The side brush of a robot vacuum flicks dirt out of corners with three bristle tufts. Its arms must hold the tufts and give way when one catches a chair leg.

From the brush's axis, and up from the floor, in mm:
- The arms sit on a stiff nylon hub, 10.6 across from height 5 upward. It has three keys, 2.6 wide, reaching radius 14 at heights 6.7 to 8.5.
- Each bought tuft has a round root, 2.6 across and 5.3 long, of which 4.5 sits in the arm. It leaves at radius 30, height 5.7, sloping 30° down, and sweeps out to radius 72.
- The robot's underside is at 10.5.
- The drive turns at 150 rpm and stalls at 0.15 N m. That is 2 N square to a tip, but a caught tuft draws taut. Its pull then has a lever of 30 mm at most, so the root must bear 5 N or more.
- 30,000 sets of three arms a year, for damp and dusty floors.

Arms that yield call for rubber, and a hub that drives them for nylon, so I mould TPE straight over the hub. The rubber closes round the three keys, which take the torque even if the bond lets go.

Each arm narrows from 6.8 mm to 5 and is about 4.2 deep near the hub. Its end droops with the tuft, so the sloping root has rubber all round it, about 1.2 mm at the sides. The arm's highest point is at 9.9, just under the robot's belly; its end stays 3 above the floor.

The tuft holes are drilled after moulding. Cored, they would need three slanting pins that move. At 2.4 mm they grip the 2.6 mm roots by stretch alone, and a worn tuft can be pulled out. Whether that grip outlasts repeated snags of 5 N or more has to be tested, with a tip held fast until the drive stalls.

The model, in CadQuery:

```python
"""Brush arms. Three rubber arms, moulded over the hub; they give way with their tufts."""

import cadquery as cq

DRAFT = 0.6
FLOOR = 22
CASE_Z = FLOOR + 2.6
BRUSH_ARM = 30
BRUSH_PARTING = 7.2
TUFT_Z = 5.7
TUFT_SLOPE = 30
TUFT_BORE = 2.4
TUFT_DEPTH = 4.5


def disc(d):
    return cq.Sketch().circle(d / 2)


def turned(body, angle):
    return body.rotate((0, 0, 0), (0, 0, 1), angle)


def prism(sketch, start, end, draft=DRAFT):
    """An extrusion along Z, true to the sketch at start and narrower toward end."""
    return cq.Workplane("XY", origin=(0, 0, start)).placeSketch(sketch).extrude(end - start, taper=draft)


def make_brush_hub():
    """The stiff core, with a key for each rubber arm."""
    level, top = BRUSH_PARTING, CASE_Z - 12
    hub = prism(disc(10.6), level, top).union(prism(disc(10.6), level, 5))
    plan = cq.Sketch().push([(9, 0)]).rect(10, 2.6).reset().vertices().fillet(0.6)
    key = prism(plan, level, level + 1.3, 3).union(prism(plan, level, level - 0.5, 3))
    for k in range(3):
        hub = hub.union(turned(key, 120 * k))
    return hub


def brush_star():
    """The room that the rubber and the hub's keys share."""
    level = BRUSH_PARTING
    plan = (
        cq.Sketch()
        .polygon([(6, -3.4), (BRUSH_ARM, -2.5), (BRUSH_ARM, 2.5), (6, 3.4), (6, -3.4)])
        .vertices(">X")
        .fillet(1)
    )
    side = (
        cq.Workplane("XZ")
        .polyline([(0, 5.3), (25, 5.3), (BRUSH_ARM + 1, 2.7), (BRUSH_ARM + 1, 7.6), (26.5, 10), (20, 9.5), (0, 9.5)])
        .close()
        .extrude(4, both=True)
        .edges(cq.selectors.NearestToPointSelector((25, 0, 5.3)))
        .fillet(4)
        .edges(cq.selectors.NearestToPointSelector((26.5, 0, 10)))
        .fillet(3)
    )
    arm = prism(plan, level, 10.5, 4).union(prism(plan, level, 2, 4)).intersect(side)  # droops with its tuft
    star = prism(disc(17), level, 9.8, 8).union(prism(disc(17), level, 5, 15))
    for k in range(3):
        star = star.union(turned(arm, 120 * k))
    return star


tuft = (
    cq.Workplane("YZ", origin=(1.5, 0, 0))
    .circle(TUFT_BORE / 2)
    .extrude(-TUFT_DEPTH - 1.5)
    .rotate((0, 0, 0), (0, 1, 0), TUFT_SLOPE)
    .translate((BRUSH_ARM, 0, TUFT_Z))
)

part = brush_star().cut(make_brush_hub())
for k in range(3):
    part = part.cut(turned(tuft, 120 * k))

result = part
```
